Pressing this button frees the dust bin of a robot vacuum, which then pulls out rearward; released, it must hold a full 0.4 kg bin when the robot is carried nose up, about 4 N. It sits in a well in the bin's lid. In millimetres above the floor and behind the body's centre, the well is a trapezoid from y 131.6 (30.8 wide) to y 153.9 (40.8 wide), with its floor at height 73.5, a 13 wide notch forward to y 122.5, and a 5.7 guide bore at y 143 that ends at height 69; it starts at height 77.5, in an 8.8 boss on the floor, and widens upward by 0.6° a side. An 11 mm spring stands on the floor round the bore and pushes up with 2.7 N at rest and 4.5 N when pressed. The body's fixed deck, from height 80 to 82.5, has a slot 14 wide from y 122 to 127.05 over the notch, and behind it an opening for the pad, 31.2 wide at y 131.4, that widens to the deck's rear edge. The cover above has a like opening, from y 131.5, and its top near 87. Dusty fingers use it daily; 60,000 a year.

Two jobs meet here, a finger pad and a latch, and one ABS moulding does both.

The catch reaches forward into the notch and stands up into the deck's slot to 81.8 mm. Its rear face is almost upright, so a pull on the bin cannot cam it down. Its front slopes at about 39°, so the bin latches by itself when pushed home. The skirt ends 3 mm above the well's floor, which sets the stroke: fully pressed, the catch is at 78.8 mm, 1.2 mm under the deck.

A 5.5 mm stem in the 5.7 mm bore guides the button, also when it is pressed at an edge. Pressed, it has 0.14 mm of play over 8.5 mm, a tilt of 0.9°. With a rear corner down on the well's floor, this lifts the catch's far end, 37 mm away, by 0.6 mm, where 1.2 mm is free. A 5.4 mm stem and a stroke of 2.5 mm would not do: with 0.25 mm of play, a tilt of 1.7°, that end would rise by 1.1 mm where only 0.7 mm is free, and the catch could stay hooked. The last 0.5 mm of the stroke takes the spring's push from 4.5 N to 4.9 N. The lid is ABS too: dry, at a friction of 0.3, the stem would bind when the pad is pressed more than 14 mm from its axis, and a rear corner is 23 mm away. So the stem gets silicone grease before it goes in: at a friction of about 0.15, it would bind only beyond 28 mm. A screw and washer in the stem's end hold it against the spring. The pad is hollow, with a 2 mm top, 1.6 mm front and rear walls, and flanks that thin from 1.9 mm at the front to 1.2 mm at the rear, to avoid sink marks. Fifteen pips, 0.6 mm high, give a dusty finger grip.

CAD program (CadQuery, mm):

```python
"""Bin button."""

import cadquery as cq

WALL = 2
DRAFT = 1
FINE_DRAFT = 0.6
ROOT_R = 0.8
PILOT = 2.3
BUTTON_FRONT, BUTTON_REAR = (15, 132), (20, 153.5)  # half width, y
BUTTON_CORNERS, BUTTON_PIPS = (4, 1), [(4, 8, 137), (5, 7, 142.7), (6, 6, 148.4)]  # front and rear radius; each row's count, pitch and y
BUTTON_TOP = 86.8
BUTTON_SKIRT = 76.5  # 3 above the well's floor: the stroke
BUTTON_STEM = (0, 143)
BUTTON_FOOT = 69
DECK_Z = 80


def button_outline(grow=0):
    (a, ya), (b, yb) = BUTTON_FRONT, BUTTON_REAR
    a, ya, b, yb = a + grow, ya - grow, b + grow, yb + grow
    front_r, rear_r = (max(r + grow, 0.5) for r in BUTTON_CORNERS)
    return (
        cq.Sketch()
        .polygon([(a, ya), (b, yb), (-b, yb), (-a, ya), (a, ya)])
        .vertices("<Y")
        .fillet(front_r)
        .reset()
        .vertices(">Y")
        .fillet(rear_r)
        .reset()
    )


nose = BUTTON_FRONT[1] - 5
ceiling = BUTTON_TOP - WALL
skirt = cq.Workplane("XY", origin=(0, 0, BUTTON_SKIRT))
foot = cq.Workplane("XY", origin=(*BUTTON_STEM, BUTTON_FOOT))

button = (
    skirt.placeSketch(button_outline())
    .extrude(BUTTON_TOP - BUTTON_SKIRT, taper=FINE_DRAFT)
    .faces(">Z")
    .edges()
    .fillet(0.7)
)
button = button.cut(skirt.placeSketch(button_outline(-1.6)).extrude(ceiling - BUTTON_SKIRT, taper=FINE_DRAFT))

catch = [(BUTTON_FRONT[1] + 1, BUTTON_SKIRT), (BUTTON_FRONT[1] + 1, DECK_Z - 1), (nose + 0.07, DECK_Z - 1), (nose, DECK_Z + 1.8), (nose - 0.8, DECK_Z + 1.8), (nose - 3.8, DECK_Z - 0.6), (nose - 3.9, BUTTON_SKIRT)]
button = button.union(
    cq.Workplane("YZ")
    .polyline(catch)
    .close()
    .extrude(7, both=True)
    .intersect(skirt.center(0, nose + 1).rect(12, 12).extrude(BUTTON_TOP - BUTTON_SKIRT, taper=DRAFT))
)

# gets silicone grease before it goes into its bore
button = button.union(foot.circle(5.5 / 2).extrude(ceiling - BUTTON_FOOT, taper=-FINE_DRAFT))

# The sharp inside corners: around the ceiling, along the catch's ledge and beside the catch
button = button.edges(
    cq.selectors.BoxSelector((-25, 130, ceiling - 0.1), (25, 155, ceiling + 0.1))
    + cq.selectors.BoxSelector((-1, nose - 0.5, DECK_Z - 1.1), (1, BUTTON_FRONT[1] + 0.5, DECK_Z - 0.9))
    + cq.selectors.BoxSelector((-7, BUTTON_FRONT[1] - 0.5, BUTTON_SKIRT + 0.5), (7, BUTTON_FRONT[1] + 0.5, DECK_Z - 1.5))
).fillet(ROOT_R)

# Cored hole for a thread-forming screw
button = button.cut(foot.circle((PILOT + 0.1) / 2).extrude(ceiling - BUTTON_FOOT, taper=FINE_DRAFT))

for n, pitch, y in BUTTON_PIPS:
    button = button.union(cq.Workplane("XZ", origin=(0, y, BUTTON_TOP - 0.8)).rarray(pitch, 1, n, 1).sphere(1.4))

result = button
```
